Four of these pins are needed a year, one for each leg of an exoskeleton suit, where the leg swings sideways through 42° under the back frame. Two lugs, each 12 mm thick with a reamed 14 mm bore, stand 37.2 mm apart; between them sits the frame's foot, 35 mm thick, with a flanged plain bush of 14 mm bore and 12 mm length at each face. When the wearer stands on one leg and the hinge rests on its stop, the foot presses on the pin with about 5 kN across its axis. At the same time the leg pushes up with about 860 N at the hip joint, which turns freely 190 mm ahead of the middle of the frame's foot, so the pin also takes the moment of that load. The pin must come out for removing the leg, with access from both ends, in dry and dusty rooms.

The pin is loaded in double shear and is a running surface for the bushes. It is turned from 42CrMo4, hardened and ground to 13.98 mm, so that it pushes through the reamed bores by hand.

Sideways, each bush passes 2.5 kN to its lug over about 12 mm between their middles. The leg's 860 N adds to this: the lugs' middles are 49.2 mm apart, so the front lug pushes the pin up with 860 × (190 + 24.6) / 49.2 = 3,750 N. Together that is √(2,500² + 3,750²) = 4,500 N at the front lug. With an 8 mm bore the section modulus is 240 mm³, so bending gives 4,500 × 12 / 240 = 225 MPa. That is low for this steel even with the bore, which saves mass.

An 18 mm head, 3 mm thick, stops it at one end. The lugs span 61.2 mm and the grip is 61.3 mm, so a circlip in the 13.4 mm groove closes the other end with 0.1 to 0.2 mm of play. The groove lies outside the lugs, where the pin carries no bending. A 0.8 mm chamfer leads it in.

CAD program (FreeCAD, mm):

```python
"""Hinge pin."""

import FreeCAD as App
import Part
from FreeCAD import Vector

LEAD = 0.4  # lead-in chamfer
SLIP = 0.02
UPRIGHT_T = 35
LUG_T = 12
HINGE_GAP, HINGE_PIN, HINGE_BORE = UPRIGHT_T + 2.2, 14, 8


def chamfered(profile):
    """A turned profile of points (diameter, z) or (diameter, z, chamfer), as points (radius, 0, z)."""
    points, out = [Vector(p[0] / 2, 0, p[1]) for p in profile], []
    for k, p in enumerate(points):
        near = (points[k - 1], points[(k + 1) % len(points)])
        out += [p + (n - p).normalize() * profile[k][2] for n in near] if len(profile[k]) > 2 else [p]
    return out


def half_section(profile):
    points = chamfered(profile)
    return Part.Face(Part.makePolygon(points + [points[0]]))


def pin_profile(d, bore, head, grip, groove):
    """A hollow headed pin with a DIN 471 groove, grip under the head."""
    return [(bore, -head[1]), (head[0], -head[1], LEAD), (head[0], 0), (d - SLIP, 0), (d - SLIP, grip), (groove, grip), (groove, grip + 1.1), (d - SLIP, grip + 1.1),
            (d - SLIP, grip + 3, 0.8), (bore, grip + 3)]


HINGE_PIN_PROFILE = pin_profile(HINGE_PIN, HINGE_BORE, (18, 3), HINGE_GAP + 2 * LUG_T + 0.1, 13.4)

pin = half_section(HINGE_PIN_PROFILE).revolve(Vector(0, 0, 0), Vector(0, 0, 1), 360)

result = pin
Part.show(result)
```
